- Front plate of a robot claw: it carries the servo that drives one jaw, and the pivot of the other jaw, which is geared to the first.
- Datum: midway between the two jaw axes; x toward the fingertips, y across.
- Servo output at (0, -14). Its horn turns in front; a 9 mm hub and screw tips within a 17 mm circle reach into the plate.
- The servo hangs behind on four pillars with 4.25 mm spigots, at (±5, -27.8) and (±5, 20.8). The pitch between the two pairs varies by up to 0.5 mm from servo to servo.
- The other jaw's pivot has a 4.25 mm spigot at (0, 14).
- Gear centres: 28 mm, within 0.3 mm.
- The claw's frame offers two M3 screws at (-17, ±19.75).
- Servo torque 1.08 N m; gear force up to 82 N.
- 2,000 a year.

The gear centres decide this plate. It is flat, so I cut it by laser from 2 mm 6061-T6, which needs no folding and holds a reamed hole well.

Three 4.3 mm seats set the centres: the idle pivot and the two pillars beside the servo's output. They are reamed in one jig, with 0.05 mm of play on the spigots. If all four pillars sat in round holes, a servo with a different ear pitch would not go in. The far two therefore have slots, 5.4 × 4.5 mm, long across the plate. A 7 mm washer bridges them.

A 19 mm window clears the horn's screw tips by 1 mm all round. It leaves 3 mm of metal to the nearest pillar seats and 2 mm to the front edge.

The outline is 63 mm wide and 33 mm long, enough to surround the outer pillar seats. The edge toward the frame has a 27 mm notch between two lugs, which take the frame's screws.

The part in build123d (millimetres):

```python
"""Claw servo plate."""

from build123d import *

SHEET = 2
M3_CLEAR = 3.2
SERVO_OFFSET = 10.5  # output axis from the middle of the case
EAR_PITCH_L = 48.6
EAR_PITCH_W = 10
EAR_HOLES = [(x * EAR_PITCH_L / 2 - SERVO_OFFSET, y * EAR_PITCH_W / 2) for x in (1, -1) for y in (1, -1)]
PIVOT_PITCH, PIVOT_DROP = 28, 24.5
SPIGOT_HOLE = 4.3
PILLAR_SLOT_L, PILLAR_SLOT_W = 5.4, 4.5  # the far pillars follow the pitch of the servo's ears
TAB_PITCH = 39.5
TAB_HOLE = 7.5
PLATE_W, PLATE_TOP, PLATE_KNEE, PLATE_BOTTOM = 63, -21.5, -8, 11.5
PLATE_LUGS, PLATE_NOTCH, PLATE_NOTCH_TO, PLATE_CORNER = 49, 27, -14, 2
PLATE_WINDOW = 19  # clears the horn's hub and the tips of its screws


def claw_plate_outline():
    """Outline of the plate, with the holes for the frame's screws; x along the claw."""
    half = [(PLATE_NOTCH_TO, PLATE_NOTCH / 2), (PLATE_TOP, PLATE_NOTCH / 2), (PLATE_TOP, PLATE_LUGS / 2), (PLATE_KNEE, PLATE_W / 2), (PLATE_BOTTOM, PLATE_W / 2)]
    with BuildSketch() as outline:
        Polygon(*[(x, -y) for x, y in half], *half[::-1], align=None)
        fillet(outline.vertices(), PLATE_CORNER)
        with Locations((TAB_HOLE - PIVOT_DROP, 0)):
            with GridLocations(0, TAB_PITCH, 1, 2):
                Circle(M3_CLEAR / 2, mode=Mode.SUBTRACT)
    return outline.sketch


PILLARS = [(y, -PIVOT_PITCH / 2 - x) for x, y in EAR_HOLES]
SPIGOT_SEATS = [(0, PIVOT_PITCH / 2), *PILLARS[:2]]  # the idle jaw's bush, and the two pillars beside the servo's output

with BuildPart() as plate:
    extrude(claw_plate_outline(), SHEET, dir=(0, 0, 1))
    with Locations((0, -PIVOT_PITCH / 2)):
        Hole(PLATE_WINDOW / 2)
    with Locations(*SPIGOT_SEATS):
        Hole(SPIGOT_HOLE / 2)
    with BuildSketch():
        with Locations(*PILLARS[2:]):
            SlotOverall(PILLAR_SLOT_L, PILLAR_SLOT_W, rotation=90)
    extrude(amount=SHEET, mode=Mode.SUBTRACT)

result = plate.part
```
